A motorised lid's hinge housing stands on a deck of 2.5 mm aluminium sheet, which is too limp to carry it. Design the support beneath the deck. Positions in mm from the hinge axis (forward positive) and the centre plane:

1. The housing's front screws, M4, pass up from below at (22.5, ±52). Its rear ones, 39 further back, hold to the deck alone. The motor can stall at 4 N m. It turns the lid through the tip of a single arm, 24 long, at y -60, which points forward when the lid is shut.
2. Countersunk M3 screws come down through the deck at (36.5, ±30.5) and (20.5, -68).
3. An M4 screw that retains a spring comes up from below at (-4.5, 33.8) and needs a thread here.
4. A cable grommet, 20 in diameter, sits in the deck at (14, 31).
5. Two return springs, 6 in diameter, bear on the deck at (42.5, ±63.6).
6. Two lever tails, 3 thick, move up and down at y ±63.6, from 1 to 8 behind the axis.
7. Room: 50 ahead, 10 behind, 148 wide, 7 deep.
8. Yearly need: 1,000.

Stiffness decides here, within 7 mm of depth. A 6 mm plate of mild steel is (6/2.5)³ x 3 = 41 times as stiff in bending as the deck sheet alone. If the motor stalls just as the lid shuts, its arm lifts the housing with 4 N m / 24 mm = 167 N, almost in line with the front screws. At y -60 this pulls with about 167 x 112/104 = 180 N on the right one, which the plate spreads into the deck.

The outline is a plain rectangle, 56 x 147 mm, laser-cut. Two notches at the rear corners give the lever tails 1.5 mm on their inner side. A 21 mm hole clears the grommet, and 6.5 mm holes let the return springs through to the deck and keep them upright.

The three deck screws and the spring's retaining screw get threads in the plate: at 6 mm it is thick enough, and no nuts have to be held under the deck. The front housing screws pass through 4.5 mm clearance holes. Zinc plating keeps off rust from dew.

CAD program (OpenSCAD, mm):

```openscad
// Hinge base, where it lies in the product: x runs rearward, with the hinge axis at HINGE_X; y = 0 is the centre plane, and z points up.

$fn = 96;

SIDES = [-1, 1];  // right, left
SHEET = 2.5;
CLEAR_M4 = 4.5;
TOP = 113;
UNDER_DECK = TOP - SHEET;
SKIN_Y = 82;
PAD_Y = 74;
HINGE_X = 104.5;
SPRING_STOP_AT = [HINGE_X + 4.5, 33.8];  // the M4 screw that retains a spring above the deck
BASE_X = [57, 113];
BASE_Z = UNDER_DECK - 6;
LEVER_Y = 63.6;
TAIL_X = 109;
LEVER_SPRING_X = 62;

DECK_BASE_SCREWS = [[68, -30.5], [68, 30.5], [84, -68]];
HOUSING_SCREWS = [for (s = SIDES) [82, s * 52]];
HARNESS_D = 18;
HARNESS_AT = [90.5, 31];

// A rectangle between limits, with rounded corners.
module rect(u, v, r) {
    translate([min(u) + r, min(v) + r])
        offset(r)
            square([max(u) - min(u) - 2 * r, max(v) - min(v) - 2 * r]);
}

module holes(places, d) {
    for (at = places)
        translate(at)
            circle(d = d);
}

translate([0, 0, BASE_Z])
    linear_extrude(UNDER_DECK - BASE_Z)
        difference() {
            rect(BASE_X, [-PAD_Y + 0.5, PAD_Y - 0.5], 3);
            for (s = SIDES)
                rect([TAIL_X - 5, BASE_X[1] + 5], [s * (LEVER_Y - 3), s * SKIN_Y], 3);
            holes([HARNESS_AT], HARNESS_D + 3);
            holes(DECK_BASE_SCREWS, 3);
            holes([SPRING_STOP_AT], 4);
            holes([for (s = SIDES) [LEVER_SPRING_X, s * LEVER_Y]], 6.5);
            holes(HOUSING_SCREWS, CLEAR_M4);
        }
```
